Design a guard for the corners of a conveyor deck that docks against steel stations and shares its aisles with pallet trucks. A knock should mark this part and leave the deck's sheet, 3.42 steel on both faces, whole; there is no set load.

Take the deck's corner, as if it were sharp, as the origin. Both faces run back from it at a right angle, and the real corner has an outside radius of 30. The deck reaches from 400 to 533 above the floor. Posts begin above that and stand 23 proud of one of its faces. On one of the faces a ground weld runs upright 70 from the corner and should be covered.

Each face has two M5 threads: 115 from the corner at height 422, and 51 from it at height 495. Four corners a vehicle make 240 a year. The guard must come off from outside for replacement.

A guard that is meant to be hit should be thicker than what it covers and cheap to replace. I take 4.76 mm S235, cut by laser and bent once, painted.

The bend has an inside radius of 30, equal to the deck's corner, so the guard lies against the sheet all round and passes a knock into it over an area. Each wing is 145 long, which covers the weld at 70, all but its top 15, and gives the outer screw 30 to the edge.

It starts at the deck's lower edge. Near the corner it is 118 high and ends 15 under the posts. Beyond 83 it drops to 62 and slopes down to 41 at the end, because there it only has to hold the low screw. Four button-head M5 screws go in from outside through 5.5 holes.

The part in FreeCAD (millimetres):

```python
"""Corner guard."""

import math

import FreeCAD as App
import Part
from FreeCAD import Vector

PLATE = 4.76
CLEAR = {3: 3.4, 4: 4.5, 5: 5.5, 6: 6.6, 8: 9, 10: 11}  # clearance holes
NECK_TOP = 400
CONVEYOR_R = 30
BEAM_H = 133.35
GUARD_WING, GUARD_HEAD, GUARD_SCREWS = 145, 83, ((115, 422), (51, 495))


def folded(t, r):
    """Section of the bent sheet: t is the thickness, r is the inside radius."""
    def bend(face, radius):
        middle = -r + radius * math.cos(math.radians(45))
        return Part.Arc(Vector(face, -r, NECK_TOP), Vector(middle, middle, NECK_TOP), Vector(-r, face, NECK_TOP))

    def line(x1, y1, x2, y2):
        return Part.LineSegment(Vector(x1, y1, NECK_TOP), Vector(x2, y2, NECK_TOP))

    path = [
        line(t, -GUARD_WING, t, -r),
        bend(t, r + t),
        line(-r, t, -GUARD_WING, t),
        line(-GUARD_WING, t, -GUARD_WING, 0),
        line(-GUARD_WING, 0, -r, 0),
        bend(0, r),
        line(0, -r, 0, -GUARD_WING),
        line(0, -GUARD_WING, t, -GUARD_WING),
    ]
    return Part.Face(Part.Wire([c.toShape() for c in path]))


def make_corner_guard():
    """The origin is the deck's corner, as if it were sharp."""
    points = [(-GUARD_WING, NECK_TOP), (20, NECK_TOP), (20, 518), (-GUARD_HEAD, 518), (-GUARD_HEAD, 462), (-GUARD_WING, 441)]
    profile = Part.Face(Part.makePolygon([Vector(x, -2 * GUARD_WING, z) for x, z in points + points[:1]]))
    wing = profile.extrude(Vector(0, 4 * GUARD_WING, 0))
    corners = [e for e in wing.Edges if e.BoundBox.YLength > GUARD_WING and e.CenterOfMass.x < 0]
    wing = wing.makeFillet(4, corners)

    holes = [Part.makeCylinder(CLEAR[5] / 2, PLATE, Vector(-u, 0, z), Vector(0, 1, 0)) for u, z in GUARD_SCREWS]

    # Both wings are alike about the plane x = y
    origin, across = Vector(0, 0, 0), Vector(1, -1, 0)
    guard = folded(PLATE, CONVEYOR_R).extrude(Vector(0, 0, BEAM_H))
    guard = guard.common(wing).common(wing.mirror(origin, across))
    guard = guard.cut(holes + [h.mirror(origin, across) for h in holes])
    return guard.removeSplitter()


result = make_corner_guard()
Part.show(result)
```
